Needed: the stand for the undriven end of a tilting cradle on a router table.

- The pivot axis is 118 mm above the stand's base plate.
- The pivot turns in a bearing of 37 mm outside diameter, 7 mm wide, pressed in flush with the face toward the cradle. The 25 mm pivot pin runs on 11 mm behind it.
- The base plate has holes for two M6 screws from below, 34 mm either side of the axis and 10 mm behind the cradle-side face. The screws reach 10.5 mm above the plate.
- It also has a reamed hole and a slot for two 4 mm dowels, 22 mm either side and 5 mm behind that face.
- Load: 190 N downward and 65 N along the axis.
- The fixed underside of the router's head passes 70 mm above the axis. The head can also be bolted 39 mm higher, or 46 mm lower for work on the table itself. The base plate is 130 mm wide.
- Chips and coolant; 300 a year.

Pushed along the axis, the stand wants to tip over its own foot. 65 N at 118 mm is 7.7 N m, and the screws hold it with a lever of half the thickness. At 20 mm thick that is 385 N on each M6; at 12 mm it would be 640. The thicker foot also leaves 7 mm of metal on each side of the threads.

So I mill it from 20 mm 6061 plate, 96 wide. It ends 28 above the axis, which leaves 9.5 over the bearing and keeps it 42 below the head at its middle height. At its lowest the head is only 24 above the axis, and the stand would strike it by 4, so the cradle must come off the table before the head is lowered.

The bearing's seat is 36.99, a light press, 7 deep. Behind it a 32 mm bore leaves a shoulder for the outer ring and room for the pin.

The foot has two M6 threads, 13 deep, and two reamed blind holes in which the dowels are pressed. They set the stand square, and the screws only clamp. The top corners are cut off by 12 mm.

The model, in CadQuery:

```python
"""Idle upright. The face toward the cradle is on top, at z = 20."""

import cadquery as cq


def pair(a, *others):
    """Points at -a and +a, for each of the second coordinates."""
    return [(s * a, b) for b in others for s in (-1, 1)]


PITCH = {3: 0.5, 4: 0.7, 5: 0.8, 6: 1.0, 8: 1.25}
TAP_DRILL = {3: 2.5, 4: 3.3, 5: 4.2, 6: 5.0, 8: 6.8}
LEAD_IN = 0.5
BEARINGS = {"6000": (10, 15.1, 26, 8), "7001": (12, 17.1, 28, 8), "7904": (20, 26, 37, 9), "6805": (25, 28.8, 37, 7),
            "6903": (17, 21.2, 30, 7), "R188": (6.35, 8.3, 12.7, 4.76)}  # bore, inner ring, outside, width
PRESS = 0.01                                # a seat that holds its bearing is this much under size
DOWEL_D = 4
DOWEL_SEAT = 7.5
PIVOT_H = 118
UPRIGHT_W, UPRIGHT_T, UPRIGHT_BEVEL, UPRIGHT_BOLT_Y = 96, 20, 12, 34
FOOT_DOWEL_Y, FOOT_DOWEL_IN = 22, 5         # from the upright's inner face
FOOT_DOWELS = pair(FOOT_DOWEL_Y, UPRIGHT_T - FOOT_DOWEL_IN)
IDLE_TOP = 28


def tight(number):
    """Diameter and depth of a press seat for that bearing."""
    return round(BEARINGS[number][2] - PRESS, 2), BEARINGS[number][3]


def tapped(body, plane, points, d, depth):
    places = cq.Workplane(plane).pushPoints(points)
    thread = places.circle(d / 2).extrude(-depth)
    drill = places.circle(TAP_DRILL[d] / 2).extrude(-(depth + 3 * PITCH[d]))
    return body.cut(thread).cut(drill)


def pin_holes(body, points):
    """Reamed blind for dowels, with the drill's point."""
    tip = DOWEL_SEAT + 0.3 * DOWEL_D
    pin = (
        cq.Workplane("XY")
        .polyline([(0, 0), (DOWEL_D / 2, 0), (DOWEL_D / 2, DOWEL_SEAT), (0.1, tip), (0, tip)])
        .close()
        .revolve(360, (0, 0, 0), (0, 1, 0))
    )
    for x, z in points:
        body = body.cut(pin.translate((x, -PIVOT_H, z)))
    return body


def upright(top):
    """Lies flat about the pivot, with its foot toward -y."""
    return (
        cq.Workplane("XY", origin=(0, -PIVOT_H, 0))
        .box(UPRIGHT_W, PIVOT_H + top, UPRIGHT_T, centered=(True, False, False))
        .edges("|Z and >Y")
        .chamfer(UPRIGHT_BEVEL)
    )


top = IDLE_TOP
foot = cq.Plane(origin=(0, -PIVOT_H, 0), xDir=(1, 0, 0), normal=(0, -1, 0))

plate = (
    upright(top)
    .copyWorkplane(cq.Workplane("XY", origin=(0, 0, UPRIGHT_T)))
    .cboreHole(32, *tight("6805"))
    .faces(">Z")
    .edges("%CIRCLE")
    .chamfer(LEAD_IN)
)
plate = tapped(plate, foot, pair(UPRIGHT_BOLT_Y, UPRIGHT_T / 2), 6, 13)
plate = pin_holes(plate, FOOT_DOWELS)

result = plate
```
